Over the engine of a walk-behind rig lies a flat sheet hood. Two of these pieces, one on each side, carry it and tie the operator's console to the deck. The datum lies on the foot plate's top face, midway across it and 16 mm in front of its rear edge.

- Lower end: stands on the steel foot plate, at the datum.
- Upper end: meets the console's vertical steel front face 365 mm to the rear and 350 mm up.
- Hood: 170 mm long, lying on top of both pieces, which must be straight there.
- Engine: the muffler under the hood begins 97 mm to the rear and is 279 mm high. Leave at least 15 mm of air between it and the hood.
- Load: someone leans on the hood with 200 N, shared by the two pieces.
- Outdoors. 120 a year.

A single bent bar can be post, hood rail and console tie in one, with no joints between. I use 10 mm round S235, bent cold in one plane and welded at both ends.

It rises 276 mm from the foot, turns to the rear and climbs at 12.5 degrees to the console's height, then runs level for the last 30 mm to meet the face squarely. Both bends have a 25 mm radius. The sloping run is straight for about 320 mm, ample for the 170 mm hood. Where the muffler begins, the top of the bar is at 302 mm, so the hood clears it by 23 mm.

With 100 N in the middle of the 343 mm slope, taken as simply supported, the moment is 8.6 N m. A 10 mm bar has 98 mm³, so the stress is 87 MPa, well inside S235.

The part in CadQuery (millimetres):

```python
"""Guard rod. The datum on the foot plate is at (-480, 0, 374); x points to the front and z up."""

from math import atan2, cos, pi, sin, tan
import cadquery as cq

console_front = -845
guard_x = -480
top_z, bend_z, foot_z = 724, 650, 374
bend_x = console_front + 30
d = 10
radius = 25

# The slope of the middle run, and the length each bend takes off its straights
slope = atan2(top_z - bend_z, guard_x - bend_x)
upper = radius * tan(slope / 2)
lower = radius * tan((pi / 2 - slope) / 2)

guard_path = (
    cq.Workplane("XZ")
    .moveTo(console_front, top_z)
    .lineTo(bend_x - upper, top_z)
    .tangentArcPoint((bend_x + upper * cos(slope), top_z - upper * sin(slope)), relative=False)
    .lineTo(guard_x - lower * cos(slope), bend_z + lower * sin(slope))
    .tangentArcPoint((guard_x, bend_z - lower), relative=False)
    .lineTo(guard_x, foot_z)
)

result = cq.Workplane("YZ", origin=(console_front, 0, top_z)).circle(d / 2).sweep(guard_path)
```
